In a vacuum gate valve, balls in a sliding carriage spread two plates across the port. This one braces the sealing gate against the opposite flange. Dimensions are from the plate's centre and the carriage's mid-plane.
- Eight 6 mm balls, centred 3 mm off mid-plane, lock on a 114 mm circle 2 mm below centre, the first at 22.5°. Descending 9 mm to there, they push the plate out 0.9 mm; their way is level 1.5 mm either side of it.
- Locked, it passes 3.1 kN to a flange face 11 mm off mid-plane, flat from 150 to 170 mm diameter.
- A leaf spring, 70 mm long with ends 12.6 mm wide, pulls it gateward, bearing 58 mm apart, 3.3 mm off mid-plane before locking, inside the 94 mm opening of the 8 mm thick carriage. Its shoulders stand 9 mm below centre.
- A stop hangs from two M3 screws, 55 mm either side and 68.5 mm below.
- The body is 180 mm wide; beyond 58 mm above or below centre, rollers leave 74 mm each side. The floor is 93 mm below.
- Ultra-high vacuum, 250 °C bake, ungreased; 600 yearly.

Ball ways, a bearing ring and seats for a spring all have to come out of one thin plate. I press them in 4 mm 316L, which is ductile and runs clean in vacuum. The finished form is 10.8 mm deep, so milling would cut most of a thick plate away.

- **Ring:** it stands 2 mm proud on a 157 mm circle, so its 4 mm crest lands inside the flange's flat. The crest is ground with the plate resting on the level ends of its troughs. That sets the 5 mm from ball to flange directly, whatever the pressing did.
- **Troughs:** 1.9 mm deep at the start and 1 mm at the level end, where pressure cannot drive the balls back.
- **Pockets:** pressed 4.8 mm toward the gate, with windows that let the spring's ends through and square sills for its shoulders.
- **Skirt:** the stop's screws lie outside the 172 mm disc, so a skirt reaches 91 mm down. It tapers to pass between the rollers.
- **Strength:** 3,100 N × 21.5 mm/π = 21 Nm across the 133 × 4 mm left by the windows is about 60 MPa.

The model, in CadQuery:

```python
"""Counter plate. Z = 0 is its inner face, 5 mm off the carriage's mid-plane when locked; Z points to the flange, Y up."""

from math import cos, radians, sin, sqrt, tan
import cadquery as cq

CORNER = 1.5
OVERRUN = 9
COUNTER_SPREAD = 0.9
TROUGH_DEPTH = 1.9
RAMP = [(OVERRUN, 0), (5.5, 0.7), (3.5, 0.9), (1.5, 1), (-1.5, 1)]  # height of the carriage over its locked place, share of the spread
BALL_D, BALL_CIRCLE, BALL_DROP = 6, 114, 2
BALLS = [(BALL_CIRCLE / 2 * cos(radians(a + 22.5)), BALL_CIRCLE / 2 * sin(radians(a + 22.5)) - BALL_DROP) for a in range(0, 360, 45)]
SEAL_D = 157
SKIRT_H = 91
COUNTER_D, COUNTER_T, SKIRT_SLOPE = 172, 4, 73
RING_W, RING_H, RING_SLOPE, RING_STOCK = 3, 2, 30, 0.3
POCKET_X, POCKET, POCKET_DEPTH, POCKET_SLOPE, POCKET_LIP = 30, 20, 4.8, 55, 2.4
LEAF_L = 70
LEAF_END = 12.6
LEAF_SPAN = 58
SILL = 9
STOP_SCREWS = [(-55, -68.5), (55, -68.5)]
PILOT = (0, -87)


def ramp(spread):
    """The ball's way as (y, depth): 10 degrees at most while the plate is free, ever gentler as the seal is squeezed, then level."""
    return [(y, TROUGH_DEPTH - share * spread) for y, share in RAMP]


def trough(radius, spread):
    """What a sphere sweeps along the ball's way in a plate: from the deep seat, up the ramp, on to the level lock."""
    way = [cq.Vector(0, y, depth - BALL_D / 2) for y, depth in ramp(spread)]
    upper = cq.Workplane("XY").box(100, 100, 20, centered=(True, True, False))
    overlap = 1
    bend = radius * sqrt(0.5)
    hollow = None
    for start, end in zip(way, way[1:]):
        step = end - start
        length = step.Length
        half = cq.Workplane(cq.Plane(start, step, cq.Vector(1, 0, 0)))
        if start is way[0]:  # round at the seat
            half = half.moveTo(-radius, 0).threePointArc((-bend, bend), (0, radius))
        else:
            half = half.moveTo(-overlap, 0).lineTo(-overlap, radius)
        if end is way[-1]:  # round at the lock
            half = half.lineTo(length, radius).threePointArc((length + bend, bend), (length + radius, 0))
        else:
            half = half.lineTo(length + overlap, radius).lineTo(length + overlap, 0)
        tube = half.close().revolve(360, (0, 0, 0), (1, 0, 0)).intersect(upper)
        hollow = tube if hollow is None else hollow.union(tube)
    return hollow


def counter_form(depth, size=200):
    """All that lies on the carriage's side of a face of the counter plate: its inner face at depth 0, its outer at COUNTER_T."""
    top = RING_W - 2 * (COUNTER_T - depth) * tan(radians(RING_SLOPE / 2))
    mouth = POCKET + 2 * (COUNTER_T - depth) * tan(radians(POCKET_SLOPE / 2))
    high = RING_H + RING_STOCK
    foot = top + 2 * high / tan(radians(RING_SLOPE))
    form = cq.Workplane("XY", origin=(0, 0, -20)).box(size, size, 20 + depth, centered=(True, True, False))

    ring = (  # ring that bears opposite the seal
        cq.Workplane("XZ")
        .polyline([
            (SEAL_D / 2 - foot / 2, depth),
            (SEAL_D / 2 + foot / 2, depth),
            (SEAL_D / 2 + top / 2, depth + high),
            (SEAL_D / 2 - top / 2, depth + high),
        ])
        .close()
        .revolve(360, (0, 0, 0), (0, 1, 0))
    )
    form = form.union(ring)

    hollow = trough(BALL_D / 2 + depth, COUNTER_SPREAD)
    for x, y in BALLS:
        form = form.union(hollow.translate((x, y, 0)))

    outline = cq.Sketch().rect(mouth, mouth).vertices().fillet(POCKET_DEPTH + 0.5 + (mouth - POCKET) / 2)
    pocket = (
        cq.Workplane("XY", origin=(0, 0, depth))
        .placeSketch(outline)
        .extrude(-POCKET_DEPTH, taper=90 - POCKET_SLOPE)
    )
    for side in (1, -1):
        form = form.cut(pocket.translate((side * POCKET_X, 0, 0)))
    return form


def counter_blank(height):
    """The plate's outline, drawn out by the height to both sides."""
    wide = (COUNTER_D - 1) / 2
    narrow = wide - SKIRT_H / tan(radians(SKIRT_SLOPE))
    skirt = (
        cq.Workplane("XY")
        .polyline([(-wide, 0), (-narrow, -SKIRT_H), (narrow, -SKIRT_H), (wide, 0)])
        .close()
        .extrude(height, both=True)
        .edges("|Z").edges("<Y")
        .fillet(15)
    )
    return skirt.union(cq.Workplane("XY").circle(COUNTER_D / 2).extrude(height, both=True))


def pocket_windows():
    """The openings through which the leaf spring's ends slide down into the pockets, until its shoulders stand on their square sills."""
    near, low, high, far = POCKET_X - POCKET / 2 - POCKET_LIP, LEAF_END / 2 + 0.2, POCKET / 2 + POCKET_LIP, LEAF_L / 2 + CORNER
    window = [(near, -SILL), (LEAF_SPAN / 2, -SILL), (LEAF_SPAN / 2, low), (far, low), (far, high), (near, high)]
    return [[(side * x, y) for x, y in window[::side]] for side in (1, -1)]


plate = counter_blank(COUNTER_T + RING_H)  # the ring is ground to this height
for window in pocket_windows():
    plate = plate.cut(
        cq.Workplane("XY")
        .polyline(window)
        .close()
        .extrude(COUNTER_T + RING_H + 1, both=True)
        .edges("|Z")
        .fillet(CORNER)
    )
plate = plate.intersect(counter_form(COUNTER_T)).cut(counter_form(0))
plate = plate.cut(
    cq.Workplane("XY")
    .pushPoints([*STOP_SCREWS, PILOT])
    .circle(3.2 / 2)
    .extrude(10, both=True)
)

result = plate
```
